Please design the duct that carries one propeller drive of an underwater vehicle; we need 16 a year. Take the shaft as z, with water entering from −z.

- Propeller: 76 mm across, blades within 6 mm of z = 0.
- Motor: a 36 mm flange seats at z = −30, with a 13.7 mm pilot 2 mm long. A 12 mm collar turns behind it on the shaft, which ends at z = −41. The flange has four M3 threads on a 27 mm circle at 45°, 135°, 225° and 315°.
- Nose cone: 40 mm across, seats at z = −42 and shares those threads.
- Motor lead: 6 mm, turns out along +x at z = −36.
- Mount: a flat face at x = 52 with M3 screws on a 19 mm square about the x axis, entering up to 5 mm.
- Between z = −24 and −16 the unit stands in a 100 mm round hole.

Thrust is 36 N ahead and 29 N astern, motor torque 0.5 N m, in fresh water.

A ring, a motor seat and a mounting pad have to be one stiff piece, and 16 a year pay for no mould, so I print it in PA12 powder.

The throat is 78 mm across, 1 mm clear of the blade tips. The inlet lip is rounded, and the outlet opens to 82 mm. At its widest the ring measures 97 mm, inside the 100 mm hole.

The motor sits on a 40 mm disc, 12 mm thick, with a 14 mm bore for pilot and collar. Three struts 3 mm thick join disc and ring at 60°, 180° and 300°, which leaves +x free for the lead. A 7 mm slot lets the lead out of the disc. Each strut carries 12 N at about 25 mm: 300 N mm over 38 mm³ gives 8 MPa. The motor's torque adds 167 N mm about the shaft for each strut, or 3.7 N at the ring, 45 mm out: 93 N mm across the 3 mm thickness, over 13 mm³, gives another 7 MPa. Together that makes 15 MPa, a third of the 45 MPa or so at which printed PA12 breaks.

The 28 mm square pad has four holes 4 mm wide and 7 mm deep for brass M3 inserts, since screws would soon strip threads in nylon.

CAD program (build123d, mm):

```python
"""Duct."""

from math import cos, radians, sin
from build123d import *

CLEAR = {2.5: 2.9, 3: 3.4, 4: 4.5, 5: 5.5}  # ISO 273 medium holes
INSERT_L = {3: 5, 4: 6}
LEAD_IN = 0.5
DUCT_R, THROAT_R, DUCT_IN, DUCT_OUT = 48.5, 39, -22, 23
PAD_X, PAD_W, PAD_PITCH = 52, 28, 19  # four M3 on a 19 mm square
STRUT_T, STRUT_ANGLES = 3, (60, 180, 300)
POD_R, BASE_Z0, BASE_Z1, BASE_BORE = 20, -42, -30, 14
MOTOR_PCD = 27
LEAD_D = 6
LEAD_SLOT_W = 7
LEAD_Z = -36
UP = (Align.CENTER, Align.CENTER, Align.MIN)
DOWN = (Align.CENTER, Align.CENTER, Align.MAX)
SIDES = (1, -1)


def polar(r, angle):
    return r * cos(radians(angle)), r * sin(radians(angle))


def facing(origin, normal):
    """A place on a face, with z pointing out of the part."""
    return Plane(origin, z_dir=normal).location


def bore(d, depth):
    Cylinder(d / 2, depth, align=DOWN, mode=Mode.SUBTRACT)


def led_in(d, depth, lead=LEAD_IN):
    """A bore with a chamfered mouth."""
    bore(d, depth)
    Cone(d / 2, d / 2 + lead, lead, align=DOWN, mode=Mode.SUBTRACT)


def half_section(points):
    """A flat face on one side of the z axis, from (radius, z) corners."""
    with BuildSketch(Plane.XZ) as section:
        with BuildLine():
            Polyline(*points, close=True)
        make_face()
    return section.sketch


PAD_HOLES = [(u * PAD_PITCH / 2, v * PAD_PITCH / 2) for u in SIDES for v in SIDES]
BASE_SCREWS = [polar(MOTOR_PCD / 2, a) for a in (45, 225)]
CONE_SCREWS = [polar(MOTOR_PCD / 2, a) for a in (135, 315)]

with BuildPart() as duct:
    with BuildSketch(Plane.XZ):
        with BuildLine():
            nose, crest, throat = (DUCT_R - 3.5, DUCT_IN), (DUCT_R, DUCT_IN + 8), (THROAT_R, DUCT_IN + 14)
            Spline(nose, crest, tangents=((1, 0), (0, 1)))
            TangentArc(crest, (THROAT_R + 4.5, DUCT_OUT), tangent=(0, 1))
            Polyline((THROAT_R + 4.5, DUCT_OUT), (THROAT_R + 2, DUCT_OUT), (THROAT_R, DUCT_OUT - 13), throat)
            Spline(throat, nose, tangents=((0, -1), (1, 0)))
        make_face()
    revolve(axis=Axis.Z)
    with Locations((PAD_X, 0, 0)):
        Box(PAD_X - THROAT_R - 3, PAD_W, PAD_W, align=(Align.MAX, Align.CENTER, Align.CENTER))
    with Locations((0, 0, BASE_Z0)):
        Cylinder(POD_R, BASE_Z1 - BASE_Z0, align=UP, rotation=(0, 0, 20))
    strut = half_section([(POD_R - 2, BASE_Z0 + 1), (DUCT_R - 3, DUCT_IN - 4), (DUCT_R - 3, DUCT_IN + 6),
                          (THROAT_R, DUCT_IN + 6), (POD_R - 2, BASE_Z1 - 1)])
    for angle in STRUT_ANGLES:
        extrude(strut.rotate(Axis.Z, angle), STRUT_T / 2, both=True)
    with Locations((0, 0, BASE_Z1)):
        led_in(BASE_BORE, BASE_Z1 - BASE_Z0)
        with Locations(*BASE_SCREWS, *CONE_SCREWS):
            bore(CLEAR[3], BASE_Z1 - BASE_Z0)
        Box(POD_R + 1, LEAD_SLOT_W, BASE_Z1 - LEAD_Z + LEAD_D / 2 + 1, align=(Align.MIN, Align.CENTER, Align.MAX), mode=Mode.SUBTRACT)
    with Locations(*(facing((PAD_X, y, z), (1, 0, 0)) for y, z in PAD_HOLES)):
        bore(4, INSERT_L[3] + 2)

result = duct.part
```
